The undriven front wheels of a light vehicle use the same hubs as its driven rear wheels. In front there is no drive shaft to hold hub and bearing together, so another piece must do it.

Distances run outboard from the bearing's inner face:
- The bearing's inner ring is 37 mm wide with a 35 mm bore; its face reaches out to 45 mm diameter.
- The hub sits in that ring. Its bore is splined from 2 to 54 mm: module 1, 24 teeth, 25 degrees.
- A flanged M16 x 1.5 nut, 16 mm high, seats at 54 mm. Everything must end before 74 mm.
- Clamping force 50 kN, so that ring and hub don't part in corners.
- The piece must not turn while the nut is tightened.
- 800 a year.

The piece is a headed bolt with a spline. A 44 mm head, 8 mm thick, presses on the inner ring only. The spline in the hub's own bore stops it from turning, so no spanner is needed behind the wheel. It ends at 52 mm, 2 mm short of the nut's seat, so the nut clamps the hub and not the spline.

In the M16 x 1.5 thread, 50 kN gives about 300 MPa, which calls for tempered 42CrMo4. It is turned from bar, threaded and hobbed. A 42 mm hob needs √(21² - 9.75²) = 18.6 mm to run out before the head, so a 20 mm neck of 21.4 mm diameter, just under the spline's root, separates them. That leaves 32 mm of spline.

The ring bears on the head at about 39 mm diameter, 8.8 mm out from the neck, so the 50 kN bends the head hardest in the corner between them. A sharp corner there can start a crack, and a lost head frees the wheel. So the corner has a 1.5 mm radius, which stays 0.5 mm clear of the hub's end at 2 mm.

The model, in build123d:

```python
"""Hub pin."""

import math
from build123d import *

SIDES = (-1, 1)  # right, left
HUB_X = 396
HUB_END = 74
HUB_SEAT = 54
SPLINE, SPLINE_NECK, AXLE_THREAD = (1, 24, 25), 21.4, 16  # module, teeth, pressure angle
AXLE_TUBE_X = (88, 360)
FIRST_STAGE, FINAL_STAGE, HELIX, BACKLASH = (2, 18, 52), (2.5, 19, 66), 15, 0.12  # normal module, pinion, wheel; both gears of the layshaft are left-handed, so their thrusts oppose
TIGHT = 0.012
CASE_IN = 50
SHAFT_BEARING = (25, 52, 15)
TAIL_BEARING = (20, 47, 14)
AXLE_SEAL = (28, 47, 7)
MOTOR_SEAL = (24, 40, 7)
SEAL_RAMP = (58, 24, 20)
FINAL_GEAR_Z = (-38, -12)
LAY_GEAR_Z = (16, 40)
LAY_SEAT = 30
ROTOR_SEAT = 21
MOTOR_Z = (92, 212)
STACK_Z = (112, 192)
HALF_SHAFT_D = 32
SHIELD_T = 20


def tan(degrees):
    return math.tan(math.radians(degrees))


def polar(r, degrees):
    return r * math.cos(math.radians(degrees)), r * math.sin(math.radians(degrees))


def steps(start, *runs, edge=0.5, inside=False):
    """The profile (z, d) of a turned piece from its runs (d, end z), with every outside corner chamfered."""
    points, way = [], -1 if inside else 1
    for k, (d, end) in enumerate(runs):
        rise = [way * (d - runs[j][0]) if 0 <= j < len(runs) else math.inf for j in (k - 1, k + 1)]
        foot = [[] if height < 2 * edge + 0.05 else [(z, d - 2 * way * edge)] for height, z in zip(rise, (start, end))]
        points += [*foot[0], (start + edge, d)] if rise[0] > 2 * edge > 0 else [(start, d)]
        points += [(end - edge, d), *foot[1]] if rise[1] > 2 * edge > 0 else [(end, d)]
        start = end
    return points


def turned(outer, bore=()):
    """A piece turned about z from its outer profile and its bore."""
    with BuildPart() as piece:
        with BuildSketch(Plane.XZ):
            Polygon(*[(d / 2, z) for z, d in [*outer, *(bore or [(outer[0][0], 0), (outer[-1][0], 0)])[::-1]]], align=None)
        revolve(axis=Axis.Z)
    return piece.part


def pitch_d(module, teeth, helix=HELIX):
    return module * teeth / math.cos(math.radians(helix))


def gear_face(module, teeth, angle=20, helix=0, thin=BACKLASH / 2, tip=1.0, root=1.25):
    """Involute teeth across the axis, one of them on +x; thin is taken off each tooth's thickness."""
    pitch, rad = pitch_d(module, teeth, helix) / 2, math.atan(tan(angle) / math.cos(math.radians(helix)))
    base, top, foot = pitch * math.cos(rad), pitch + tip * module, pitch - root * module
    involute = lambda r: math.tan(a := math.acos(min(base / r, 1))) - a
    half = lambda r: math.degrees(math.pi / (2 * teeth) - thin / (2 * pitch) + involute(pitch) - involute(r))
    start = max(base, foot)
    radii = [start + (top - start) * (k / 4) ** 1.5 for k in range(5)]
    edges, point = [], lambda r, turn: Vector(polar(r, turn))
    for k in range(teeth):
        mid, nxt = 360 * k / teeth, 360 * (k + 1) / teeth
        for s in SIDES:
            edges.append(Edge.make_spline([point(r, mid + s * half(r)) for r in radii]))
            edges += [Edge.make_line(point(foot, mid + s * half(start)), point(start, mid + s * half(start)))] if foot < start else []
        edges += [Edge.make_line(point(top, mid - half(top)), point(top, mid + half(top))),
                  Edge.make_line(point(foot, mid + half(start)), point(foot, nxt - half(start)))]
    return Face(Wire(edges))


def toothed(blank, *cuts):
    """A turned blank with straight teeth (module, teeth, pressure angle, from z, to z) cut into it."""
    with BuildPart() as gear:
        add(blank)
        for module, teeth, angle, z0, z1 in cuts:
            with BuildSketch(Plane.XY.offset(z0)):
                Circle(module * (teeth + 4) / 2)
                add(gear_face(module, teeth, angle, tip=1.1), mode=Mode.SUBTRACT)
            extrude(amount=z1 - z0, mode=Mode.SUBTRACT)
    return gear.part


SPLINE_D = SPLINE[0] * (SPLINE[1] + 2)
HUB_SPLINE = (14, HUB_SEAT - 2)
PIN_SPLINE = (20, HUB_SPLINE[1])  # the hub pin's neck lets the hob run out before the head
HEAD_FILLET = 1.5  # between the hub pin's head and neck, against cracks; the hub begins at 2
SHAFT_SPLINES = ((16, 44), tuple(HUB_X + z for z in HUB_SPLINE))
PINION_Z = ((LAY_GEAR_Z[0] - 2, LAY_GEAR_Z[1] + 2), (FINAL_GEAR_Z[0] - 2, FINAL_GEAR_Z[1] + 2))
SEAT_END, SHAFT_SEAT = CASE_IN + SHAFT_BEARING[2], SHAFT_BEARING[0] + TIGHT
SEAL_LAND = round(SEAL_RAMP[0] + (AXLE_SEAL[0] - SEAL_RAMP[1]) / 2 / tan(SEAL_RAMP[2]), 1)
tip_d = lambda module, teeth: round(pitch_d(module, teeth) + 2 * module, 1)
SHAFTS = {
    "hub pin": steps(-8, (44, 0), (SPLINE_NECK, PIN_SPLINE[0]), (SPLINE_D, PIN_SPLINE[1]), (AXLE_THREAD, HUB_END - 2)),
    "half-shaft": [(SHAFT_SPLINES[0][0], SPLINE_D - 2), *steps(SHAFT_SPLINES[0][0] + 2, (SPLINE_D, SHAFT_SPLINES[0][1]), (SPLINE_NECK, SEAL_RAMP[0]), edge=0), SEAL_RAMP[:2],
                   *steps(SEAL_LAND, (AXLE_SEAL[0], AXLE_TUBE_X[0]), (HALF_SHAFT_D, HUB_X - 8), (SPLINE_D, HUB_X - 2), (SPLINE_NECK, SHAFT_SPLINES[1][0]),
                          (SPLINE_D, SHAFT_SPLINES[1][1]), (AXLE_THREAD, HUB_X + HUB_END - 2), edge=0)],
    "layshaft": steps(-SEAT_END, (SHAFT_SEAT, -CASE_IN), (31, PINION_Z[1][0]), (tip_d(*FINAL_STAGE[:2]), PINION_Z[1][1]), (38, LAY_GEAR_Z[0]), (LAY_SEAT + 0.03, CASE_IN),
                      (SHAFT_SEAT, SEAT_END)),
    "motor shaft": steps(-SEAT_END, (SHAFT_SEAT, -CASE_IN), (31, PINION_Z[0][0]),
                         (tip_d(*FIRST_STAGE[:2]), PINION_Z[0][1]), (31, CASE_IN), (SHAFT_SEAT, SEAT_END), (MOTOR_SEAL[0], STACK_Z[0]), (ROTOR_SEAT + TIGHT, MOTOR_Z[1]),
                         (TAIL_BEARING[0] + TIGHT, MOTOR_Z[1] + TAIL_BEARING[2]), (12 + 2 * TIGHT, MOTOR_Z[1] + SHIELD_T + 12)),
}

with BuildPart() as pin_blank:
    add(turned(SHAFTS['hub pin']))
    fillet(pin_blank.edges().filter_by(GeomType.CIRCLE).sort_by_distance((0, 0, 0))[0], HEAD_FILLET)

result = toothed(pin_blank.part, (*SPLINE, *PIN_SPLINE))
```
